A small generator on a motor's tail gives its speed as a voltage. These sheets form its stator. Datum: the shaft's axis.
- Stack length 8 mm.
- A six-pole ferrite ring, 41 mm across, turns inside, at up to 4,000 rpm or 200 Hz.
- The stack sits in a bore of 76 mm. It must turn there by hand for timing, without rattling.
- Three clamps then press on its face outside radius 35.5.
- Winding: nine coils of 63 turns of 0.4 mm wire in eighteen slots, one coil side a slot, with an insulating coat. The heads may reach radius 32.
- The voltage must follow speed closely.
- 48,000 sheets a year.

Eddy currents at 200 Hz would bend the voltage away from a straight line with speed. I therefore use 0.5 mm M400-50A with a phosphate film, stamped in a progressive die.

The outside is 75.85 mm: 0.15 mm of play lets the stack turn in its seat and still keeps it central. The bore is 42 mm, a gap of 0.5 mm to the magnet.

The slots are round-ended, 4.4 mm wide, from radius 22.3 to 31.2. Each has 35 mm² for 63 wires, which fill about 8 mm² as copper, so coat and hand winding have room. Round ends have no corners to cut the enamel. The mouths are 1.4 mm wide: wire passes, and the tooth tips stay broad.

Outside the slots 6.7 mm of ring remains. It closes the magnetic path, and beyond the winding heads it gives the clamps a clear face to press on.

The model, in FreeCAD:

```python
"""Tacho lamination."""

import FreeCAD as App
import Part
from FreeCAD import Vector

SHEET_T = 0.5  # insulated electrical steel
SLOTS = 18
TACHO_R, TACHO_PLAY, TACHO_BORE_R = 38, 0.15, 21
TACHO_SLOT_W, TACHO_SLOT_IN, TACHO_SLOT_OUT, TACHO_MOUTH = 4.4, 24.5, 29, 1.4


def polar(shape):
    return [shape.rotated(Vector(0, 0, 0), Vector(0, 0, 1), i * 360 / SLOTS) for i in range(SLOTS)]


def tacho_slots(width):
    r = width / 2
    a = Vector(TACHO_SLOT_IN, -r, 0)
    b = Vector(TACHO_SLOT_OUT, -r, 0)
    c = Vector(TACHO_SLOT_OUT, r, 0)
    d = Vector(TACHO_SLOT_IN, r, 0)
    outline = Part.Wire([
        Part.LineSegment(a, b).toShape(),
        Part.Arc(b, Vector(TACHO_SLOT_OUT + r, 0, 0), c).toShape(),
        Part.LineSegment(c, d).toShape(),
        Part.Arc(d, Vector(TACHO_SLOT_IN - r, 0, 0), a).toShape(),
    ])
    return polar(Part.Face(outline).extrude(Vector(0, 0, SHEET_T)))


sheet = Part.makeCylinder(TACHO_R - TACHO_PLAY / 2, SHEET_T)
sheet = sheet.cut(Part.makeCylinder(TACHO_BORE_R, SHEET_T))
sheet = sheet.cut(tacho_slots(TACHO_SLOT_W))
mouth = Part.makeBox(4, TACHO_MOUTH, SHEET_T, Vector(TACHO_BORE_R + 1 - 4 / 2, -TACHO_MOUTH / 2, 0))
sheet = sheet.cut(polar(mouth))

result = sheet
Part.show(result)
```
